This piece hooks the leader pin of a tape cartridge, draws the tape through the drive and ends inside the take-up reel. Sizes in mm from its axle's axis and the tape's mid-height.

- Leader pin: 3.2 diameter, 19.2 long, with 1.5 necks at z ±7.15; it enters sideways, and the tape then pulls it lengthways. Tape 12.65 wide.
- Axle: 3 diameter, from below, head 4.2x1. It pulls with up to 10 N.
- Guide plate: underside z 10.75, 1.2 thick, groove 3.2 wide; it also takes a second guide at (−0.57,−7.2).
- Take-up hub: 40 diameter, axle on its axis; slot 8 wide, curved at radius 46 about (−46,0). The block must complete the hub's surface.
- Retractor: channel 2.4 wide at (−2.56,−7.04), z −10.25 to −8.3.
- At the cartridge, a 13.6 roller stands at (−10.5,−2.8).
- 20,000 a year.

It slides in a steel groove and turns on a steel axle, so it is moulded in acetal, with the axle's bore reamed to 3.1 mm.

The body is curved like the hub's slot and 7 mm wide, leaving 0.5 mm a side. Its end is cut to a 20 mm radius, but the pocket opens it between the jaws, so the block alone does not close the hub's surface: about 6 mm round the hub stay open. The seated leader pin fills the middle of this gap, and the tape crosses it up to 0.23 mm inside the true round. This misses the brief. A wall at least 1 mm thick must close the end between the jaws, save for 1.2 mm on the side where the pin enters, by which the tape leaves; the tape then dips only about 0.01 mm. To make room for this wall, the hook must move 2 mm toward the axle. At the cartridge the axle must then stop 2 mm nearer the pin, and the scoop must move 2 mm to stay with the roller. A 7.5 mm radius scoop clears the roller.

A side slide forms the pocket for pin and tape. It is about 13.2 mm high, in a body of 15.2 mm, and leaves two jaws about 1 mm thick. Each jaw has a J-shaped hook: a mouth of 3.4 mm, a throat of 2.3 mm, then a 1.9 mm seat into which the tape draws the neck.

The pin reaches 2 mm beyond the body at each end. The lower peg therefore stands 2 mm to one side of the upper one, out of the pin's way. The 2.8 mm upper peg keeps the block in line with the groove.

CAD program (CadQuery, mm):

```python
"""Leader block: x and y from its axle's axis, z from the body's underside, 7.6 below the tape's mid-height."""

from math import cos, radians, sin, tan
import cadquery as cq

DRAFT = 0.8
THICK = 1.21


def polar(r, angle, about=(0, 0)):
    return about[0] + r * cos(radians(angle)), about[1] + r * sin(radians(angle))


CARTRIDGE_H = 21.5
PAD_Z = 11
TAPE_Z = PAD_Z + CARTRIDGE_H / 2
ARM = 46
HUB_D = 40
BLOCK_W = 7
BLOCK_H = 15.2
PEG_BEHIND = 9
PEG_D = 2.8
BLOCK_Z = TAPE_Z - BLOCK_H / 2
PEG_R, PEG_ANGLE = 2 * ARM * sin(radians(PEG_BEHIND / 2)), 270 - PEG_BEHIND / 2
AXLE_HEAD = (4.2, 1)
BLOCK_BORE = 3.1
PLATE_Z = 32.5


def drum(r, inset, angle=360):
    """A round as high as the block: radius r at mid-height, smaller by the inset at both ends."""
    return (
        cq.Workplane("XZ")
        .polyline([(0, 0), (inset - r, 0), (-r, BLOCK_H / 2), (inset - r, BLOCK_H), (0, BLOCK_H)])
        .close()
        .revolve(angle, (0, 1), (0, 0))
    )


def leader_way(width, inset, sweep=70):
    """The leader block's curved way, seen from its axle: the curve's centre lies on -x, the tape follows on -y."""
    mid, end = width / 2, width / 2 - inset
    way = (
        cq.Workplane("XZ")
        .polyline([(end, 0), (mid, BLOCK_H / 2), (end, BLOCK_H), (-end, BLOCK_H), (-mid, BLOCK_H / 2), (-end, 0)])
        .close()
        .revolve(sweep, (-ARM, 1), (-ARM, 0))
    )
    return way.union(drum(mid, inset, 180))


def on_way(r, behind):
    return polar(r, -behind, (-ARM, 0))


TAIL_PEG, JAW, BLOCK_TOP = polar(PEG_R, PEG_ANGLE), 1, PLATE_Z - BLOCK_Z - 0.15
LOW_PEG, LOW_PEG_D = polar(2, PEG_ANGLE - 90, TAIL_PEG), 2
HOOK_SEAT, HOOK = (44.8, 23), [(41.5, 17.5), (44.5, 19.5), (46.2, 19.5), (45.6, 23), (44, 23), (43.9, 22.5), (43.2, 22), (41.5, 24)]


def block_pocket():
    """The room for the leader pin and the tape, between the two jaws."""
    y0, y1 = -HUB_D / 2 - 3, -4
    room = (
        cq.Workplane("YZ", origin=(-12, 0, 0))
        .center((y0 + y1) / 2, BLOCK_H / 2)
        .rect(y1 - y0, BLOCK_H - 2 * JAW + 0.2)
        .extrude(16, taper=DRAFT)
    )
    reach = cq.Workplane("XY").center(-ARM, 0).circle(ARM + (BLOCK_W - 3) / 2).extrude(BLOCK_H)
    return room.intersect(reach)


inset = BLOCK_H / 2 * tan(radians(DRAFT))
leader = (
    leader_way(BLOCK_W, inset, 30)
    .intersect(drum(HUB_D / 2, inset))
    .cut(drum(7.5, -inset).translate((-10.5, -3.5, 0)))  # room for the first roller
    .cut(block_pocket())
)

# the leader pin's necks go in sideways, and the tape draws them into the seat
hook = cq.Workplane("XY").polyline([on_way(*p) for p in HOOK]).close().extrude(BLOCK_H)
seat = cq.Workplane("XY").center(*on_way(*HOOK_SEAT)).circle(0.95).extrude(BLOCK_H)
leader = leader.cut(hook.union(seat))

plate = PLATE_Z - BLOCK_Z
boss = cq.Workplane("XY", origin=(0, 0, BLOCK_H)).circle(5.6 / 2).extrude(BLOCK_TOP - BLOCK_H)
peg_h = plate + THICK - 0.2 - BLOCK_H
tail_peg = (
    cq.Workplane("XY", origin=(*TAIL_PEG, BLOCK_H))
    .circle(PEG_D / 2 + peg_h * tan(radians(DRAFT)))
    .extrude(peg_h, taper=DRAFT)
)
low_peg = cq.Workplane("XY").center(*LOW_PEG).circle(LOW_PEG_D / 2).extrude(-1.8)
bore = cq.Workplane("XY").circle(BLOCK_BORE / 2).extrude(plate)
head = cq.Workplane("XY").circle((AXLE_HEAD[0] + 0.4) / 2).extrude(AXLE_HEAD[1])

result = leader.union(boss).union(tail_peg).union(low_peg).cut(bore).cut(head)
```
